A robot's upper arm is turned by a reducer through this part, which also holds two bearings on the shoulder axis. Ten a year. Distances count outward from the arm's middle plane.

- The arm's aluminium side has a Ø170 bore, a seat at 91 mm and twelve M6 threads on radius 97.
- The arm's own bearing, 150 × 176 × 13, ends at 114 mm. A fixed Ø150 trunnion enters it and stops at 84 mm.
- A crank shaft inside the arm runs in an 80 × 100 × 10 bearing from 52 to 62 mm. The shaft ends at 61.5 mm.
- The reducer's output, Ø100 with a Ø32 spigot 4 mm long, seats at 82 mm. Its eight M12 screws stand on radius 27.
- Peak torque is 800 N m.
- A cheek stands at 116 mm and must not be touched.

Both bearings and the reducer meet on one axis here, so the hub is a stepped cup turned from 7075-T6 bar. Its Ø212 flange lies on the arm's side, a Ø169.9 pilot enters the bore, and a Ø116 nose reaches inward to the crank's bearing.

Between the bearings is an 18 mm floor, from 64 to 82 mm, with a Ø32 hole for the output's spigot. The M12 threads run right through it, 1.5 diameters deep, which asks for the strong alloy. At 40 kN a screw, friction carries 8 × 40 kN × 0.15 × 0.027 m = 1,300 N m, above the 800 N m peak. The floor also stays clear of the crank shaft's end.

The outer seat is 13 mm deep, so its bearing ends flush with the flange, 2 mm from the cheek. Twelve M6 heads are sunk in that flange. Their counterbores leave 3.5 mm to the bearing's seat and to the rim.

The model, in FreeCAD:

```python
"""Drive hub."""

import math
import FreeCAD as App
import Part
from FreeCAD import Vector

CLEAR = {3: 3.4, 4: 4.5, 5: 5.5, 6: 6.6, 8: 9, 10: 11, 12: 13.5, 20: 22}
COUNTERBORE = {4: 8, 5: 10, 6: 11, 8: 13.5, 10: 17.5}
WIDE_PLAY = 0.1
SNUG = 0.02
WIDE_SNUG = 0.04
SKIM = 1  # milled off the welded arm's side, where the hub's flange lies


def circle_of(radius, count, start=0):
    return [(radius * math.cos(a), radius * math.sin(a)) for a in (math.radians(start + 360 * k / count) for k in range(count))]


BIG_REDUCER = dict(outer=155, width=19, circle=70, hole=9, length=58.5, pitch=114.3, boss=72, thick=9.6, bore=32, boss_circle=27, bolt=12, proud=8.2, hub=41.9, shaft=19, key=(6, 2.8))
HUB_SEAT = 82
ARM_BEARING, CRANK_BEARING, ARM_SHOULDER, CRANK_SHOULDER = (150, 176, 13), (80, 100, 10), 166, 94
HUB_D, HUB_FACE, HUB_PILOT, HUB_INNER, HUB_SCREWS = 212, 114, 170, 52, circle_of(97, 12, 15)
ARM_IN = 80
ARM_T = 12
ARM_SEAT = ARM_IN + ARM_T - SKIM


def holes(shape, z, points, d, depth):
    return shape.cut([Part.makeCylinder(d / 2, depth, Vector(x, y, z - depth)) for x, y in points])


def counterbored(shape, z, points, size, sink, depth):
    shape = holes(shape, z, points, CLEAR[size], depth)
    return holes(shape, z, points, COUNTERBORE[size], sink)


def stepped(start, outside, inside, edge=0.5):
    """Half the section of a turned piece. Steps are (diameter, up to z); every outer corner gets a lead-in."""
    def run(steps):
        return [Vector(d / 2, 0, z) for (d, end), begin in zip(steps, [start, *(z for _, z in steps)]) for z in (begin, end)]
    points = run(outside) + run(inside)[::-1]
    broken = []
    for a, b, c in zip([points[-1], *points], points, [*points[1:], points[0]]):
        u, v = b - a, c - b
        if u.cross(v).y < 0 and min(u.Length, v.Length) > 2.5 * edge:
            broken += [b - u * (edge / u.Length), b + v * (edge / v.Length)]
        else:
            broken.append(b)
    return Part.Face(Part.makePolygon([*broken, broken[0]]))


def arm_hub(floor):
    """Holds a bearing of the arm outside and one of the crank inside. The crank's shaft brings it in line with the hub on the arm's other side before their screws are drawn."""
    inside = [(CRANK_BEARING[1] - SNUG, HUB_INNER + CRANK_BEARING[2]), *floor, (158, 99), (ARM_SHOULDER, HUB_FACE - ARM_BEARING[2]), (ARM_BEARING[1] - WIDE_SNUG, HUB_FACE)]
    section = stepped(HUB_INNER, [(116, 70), (HUB_PILOT - WIDE_PLAY, ARM_SEAT), (HUB_D, HUB_FACE)], inside)
    hub = section.revolve(Vector(0, 0, 0), Vector(0, 0, 1), 360)
    return counterbored(hub, HUB_FACE, HUB_SCREWS, 6, 8.5, HUB_FACE - ARM_SEAT)


hub = arm_hub([(CRANK_SHOULDER, 64), (BIG_REDUCER["bore"], HUB_SEAT)])
hub = holes(hub, HUB_SEAT, circle_of(BIG_REDUCER["boss_circle"], 8), BIG_REDUCER["bolt"], HUB_SEAT - 64)

result = hub
Part.show(result)
```
